Design the shaft of the robot's 750 W main motor. It runs at 3,000 rpm, 2.4 N m rated and about 3.4 N m when the 121:1 reducer is at its peak. Three go in each robot, so 1,500 a year.

Positions are from the motor's mounting face, positive to the rear:
- input gear, 14 mm bore with a 5 mm key, from -36 to -8; an M4 screw through its end pulls it against the shaft's end at -30
- seal lip on 17 mm, between -5 and 2
- 6203 bearing, 3 to 15
- rotor, 24 mm bore, bonded, 21 to 45
- brake disc, 14 mm bore with a 5 mm key, 52 to 68
- 6001 bearing, 69 to 77, pushed forward by a spring
- encoder hub, 8 mm bore, 90 to 119, with an M3 set screw at 115.5

The front end runs in grease.

Everything has to slide on from one end or the other, so the shaft is thickest in the middle and steps down both ways. A 28 mm collar stops the rotor at 21. In front of it a 22 mm step backs the 6203's inner ring without touching the outer one.

It is turned from C45, 149 mm long, with the bearing journals ground to k5. The 17 mm journal runs on to -7, so the seal lip has a ground track too. Plain C45 would be too soft for that track: it has about 200 HB, and a seal lip needs at least 45 HRC, or it wears a groove and lets grease through to the brake. So the journal is induction hardened from -6 to 3, ahead of the grinding, to 50 to 55 HRC and at least 0.5 mm deep once ground. The rotor seat is 23.97 mm, which leaves 0.03 for adhesive. A wheel can't grind into sharp corners where the journals meet their shoulders at 15 and 69, and the bearings would ride up on what it leaves, so each journal has a relief groove there, 2 mm wide and 0.2 deep. The groove's corner radius is 0.4 mm at most: it then rises 0.2 above the journal, inside the 0.3 mm corner of the 6001's ring.

Strength isn't the limit: 3.4 N m on the 11 mm left under a keyway is about 13 MPa in shear. Both keyways are 5 wide, 16 long and 3 deep, and lie on the same side. The front end has an M4 thread for the gear's screw. A flat 0.5 mm deep under the encoder's set screw keeps any burr below the hub's bore.

The model, in FreeCAD:

```python
"""Motor shaft."""

import math
import FreeCAD as App
import Part
from FreeCAD import Vector

LEAD = 0.5
THREAD_PITCH = {3: 0.5, 4: 0.7, 5: 0.8, 6: 1, 8: 1.25, 10: 1.5}
MOTOR_L = 72
SHIELD_T = 7
SHIELD_SPIGOT = 3
CAP_SEAT_L = 8
STATOR_Z = 21
STACK = 24
ROTOR_BORE = 24
BRAKE_L = 18
ENCODER_L = 25
FRONT_BEARING_Z, SHAFT_D, SHAFT_OUT, KEY_W, KEY_L = 3, 14, 30, 5, 16
B_6203 = (17, 40, 12)
B_6001 = (12, 28, 8)
RELIEF_W, RELIEF_T = 2, 0.2  # grooves at the bearings' shoulders, where the grinding wheel runs out
DRILL_POINT = math.tan(math.radians(20))  # a drill of 140 degrees


def interference(d):
    return round(0.005 + d / 3300, 3)


def shaft_for(bearing):
    """A journal to k5."""
    return round(bearing[0] + interference(bearing[0]), 3)


def chamfered(profile):
    """A lathe profile (r, z); a third number breaks that corner."""
    out = []
    for k, p in enumerate(profile):
        if len(p) == 2:
            out.append(p)
            continue
        for q in (profile[k - 1], profile[(k + 1) % len(profile)]):
            f = p[2] / math.dist(p[:2], q[:2])
            out.append((p[0] + (q[0] - p[0]) * f, p[1] + (q[1] - p[1]) * f))
    return out


def turned(profile):
    points = [Vector(r, 0, z) for r, z in chamfered(profile)]
    face = Part.Face(Part.makePolygon(points + points[:1]))
    return face.revolve(Vector(0, 0, 0), Vector(0, 0, 1), 360)


def tapped(z, m, depth):
    """A blind tapped hole on the axis, going up from its mouth at z."""
    r = m / 2
    core, deep = r - THREAD_PITCH[m] / 2, depth + 2 * THREAD_PITCH[m]
    return turned([(0, z), (r, z), (r, z + depth), (core, z + depth), (core, z + deep), (0, z + deep + core * DRILL_POINT)])


def keyway(z):
    r, s = KEY_W / 2, (KEY_L - KEY_W) / 2
    a, b = Vector(KEY_FLOOR, -r, z - s), Vector(KEY_FLOOR, -r, z + s)
    c, d = Vector(KEY_FLOOR, r, z + s), Vector(KEY_FLOOR, r, z - s)
    outline = Part.Wire([
        Part.LineSegment(a, b).toShape(),
        Part.Arc(b, Vector(KEY_FLOOR, 0, z + KEY_L / 2), c).toShape(),
        Part.LineSegment(c, d).toShape(),
        Part.Arc(d, Vector(KEY_FLOOR, 0, z - KEY_L / 2), a).toShape(),
    ])
    return Part.Face(outline).extrude(Vector(KEY_W, 0, 0))


def flat_on(d, z0, z1):
    """The cut for a set screw's flat on a shaft."""
    return Part.makeBox(2, d, z1 - z0, Vector(d / 2 - 0.5, -d / 2, z0))


SHIELD_Z, SHIELD_TOP = MOTOR_L - SHIELD_SPIGOT, MOTOR_L + SHIELD_T
ENCODER_Z, BRAKE_Z, CAVITY_Z = SHIELD_TOP + CAP_SEAT_L, SHIELD_Z - BRAKE_L, FRONT_BEARING_Z + B_6203[2]
SHAFT_KEYS = [-SHAFT_OUT + 3 + KEY_L / 2, BRAKE_Z + BRAKE_L / 2 - 1]
# The seal's track, from -6 to 3, is induction hardened to 50 to 55 HRC before the journals are ground
MOTOR_SHAFT = [(0, -SHAFT_OUT), (SHAFT_D / 2, -SHAFT_OUT, LEAD), (SHAFT_D / 2, -7), (shaft_for(B_6203) / 2, -7, 1), (shaft_for(B_6203) / 2, CAVITY_Z - RELIEF_W), (shaft_for(B_6203) / 2 - RELIEF_T, CAVITY_Z - RELIEF_W), (shaft_for(B_6203) / 2 - RELIEF_T, CAVITY_Z), (11, CAVITY_Z), (11, 17), (14, 17, LEAD), (14, STATOR_Z),
               (ROTOR_BORE / 2 - 0.015, STATOR_Z), (ROTOR_BORE / 2 - 0.015, STATOR_Z + STACK + 2, LEAD), (SHAFT_D / 2, STATOR_Z + STACK + 2), (SHAFT_D / 2, SHIELD_Z, 0.3),
               (shaft_for(B_6001) / 2 - RELIEF_T, SHIELD_Z), (shaft_for(B_6001) / 2 - RELIEF_T, SHIELD_Z + RELIEF_W), (shaft_for(B_6001) / 2, SHIELD_Z + RELIEF_W), (shaft_for(B_6001) / 2, SHIELD_TOP, LEAD), (4, SHIELD_TOP), (4, ENCODER_Z + ENCODER_L + 7, LEAD), (0, ENCODER_Z + ENCODER_L + 7)]
HUB_SCREW_Z = ENCODER_L + 3.5
SHAFT_FLAT = (8, ENCODER_Z + HUB_SCREW_Z - 2.5, ENCODER_Z + HUB_SCREW_Z + 2.5)
SHAFT_END_HOLE = tapped(-SHAFT_OUT, 4, 10)
KEY_FLOOR = SHAFT_D / 2 - 3

shaft = turned(MOTOR_SHAFT).cut(SHAFT_END_HOLE)
for z in SHAFT_KEYS:  # keyways to DIN 6885
    shaft = shaft.cut(keyway(z))
shaft = shaft.cut(flat_on(*SHAFT_FLAT))

result = shaft
Part.show(result)
```
